The large soft grip on a fishing reel's crank needs a stiff inside that turns on the crank's spindle. Heights are from the spindle's collar face.

- Spindle: stainless, 6.5 mm in diameter to height 12, tapering over 1 mm to 5 mm, and ending at 24.
- Retention: a washer, 6 mm across and 0.5 mm thick, on the spindle's end, under an M2.5 screw with a 5 mm head, fitted from outside.
- Soft skin: moulded round this part up to height 42. It has a 12.2 mm round stem and widens to a flat oval, 46 mm wide and 16 mm thick, around height 32. It must not twist or pull off.
- End cap: its barbed plug, 6.44 mm across, reaches down to height 38. The barb snaps under a lip of the skin, which has a 5.8 mm hole and covers this part's end from height 40 to 42.
- Load: 144 N crosswise at height 32.
- Wet hands, salt water, sun. 20,000 a year.

Glass-filled nylon, PA6-GF30, is stiff enough to run on the spindle and can take the heat of having the skin moulded over it.

The load acts 8.3 mm beyond the spindle's support. On a tube 9.4 mm outside and 6.2 mm inside, that gives 144 × 8.3 / 66 = 18 MPa, which is low for this nylon.

The bore follows the spindle with at least 0.2 mm of clearance on the diameter and narrows to 5.2 mm at height 23.7. There the 6 mm washer catches the step and leaves about 0.3 mm of end play. Beyond it the bore opens to 6.55 mm, for the washer, the screw and the cap's plug. It tapers outward from the step both ways, so a mould slide can leave from each end.

A flat oval paddle, 36 mm wide and 4 mm thick, turns the skin with the core. The skin flows through two 4 mm holes in it and is locked. An 11.8 mm flange covers the skin's inner end.

The part in CadQuery (millimetres):

```python
"""Grip core."""

from math import hypot
import cadquery as cq

SPINDLE_D, SPINDLE_L, COLLAR_T, ROOT_D, ROOT_L = 5, 26, 2, 6.5, 12
CORE_BORE = 6.4
GRIP_ROWS = [(2, 6.1, 6.1), (7, 6.1, 6.1), (12, 6.1, 6.1), (16, 6.5, 6.3), (19, 7.8, 6.8), (21.5, 10.5, 7.5), (23.5, 14, 8.2), (25.5, 17.8, 8.8),
             (28, 21.3, 9.3), (32.5, 23, 9.6), (36, 21.8, 9.1), (39, 17.5, 7.6), (42, 11.4, 5.2)]  # height, half width, half thickness
GRIP_L = GRIP_ROWS[-1][0]


def chamfered(points):
    """(diameter, z) corners of a turned outline; a third number chamfers that corner."""
    out = []
    for before, (d, z, *size), after in zip([points[-1], *points], points, [*points[1:], points[0]]):
        for other in (before, after) if size else ():
            f = size[0] / hypot((other[0] - d) / 2, other[1] - z)
            out.append((d + (other[0] - d) * f, z + (other[1] - z) * f))
        out += [] if size else [(d, z)]
    return out


def turned(outside, inside=()):
    """A round body from its outside and its bore, each listed from low z to high z."""
    outline = [(d / 2, z) for d, z in chamfered([*outside, *inside[::-1]])]
    return cq.Workplane("XZ").polyline(outline).close().revolve(360, (0, 0, 0), (0, 1, 0))


CORE_STEP = SPINDLE_L - COLLAR_T - 0.3
CORE_L = GRIP_L - 2
PADDLE_AT = 32
PADDLE_W = 36
CORE_IN = [(ROOT_D + 0.42, 0), (ROOT_D + 0.2, ROOT_L + 0.3), (SPINDLE_D + 0.4, ROOT_L + 1.3), (SPINDLE_D + 0.2, CORE_STEP), (CORE_BORE - 0.2, CORE_STEP), (CORE_BORE + 0.15, CORE_L)]


def core_form():
    """The grip's core without its bore."""
    core = turned([(0, 0), (11.8, 0, 0.4), (11.8, GRIP_ROWS[0][0]), (9.4, GRIP_ROWS[0][0]), (9.4, CORE_L), (0, CORE_L)])
    paddle = (
        cq.Workplane("XZ")
        .center(0, PADDLE_AT)
        .ellipse(PADDLE_W / 2, 6)
        .pushPoints([(-10, 0), (10, 0)])
        .circle(2)
        .extrude(2, both=True)
    )
    return core.union(paddle)


core = core_form().cut(turned([(0, 0), *CORE_IN, (0, CORE_L)]))

result = core
```
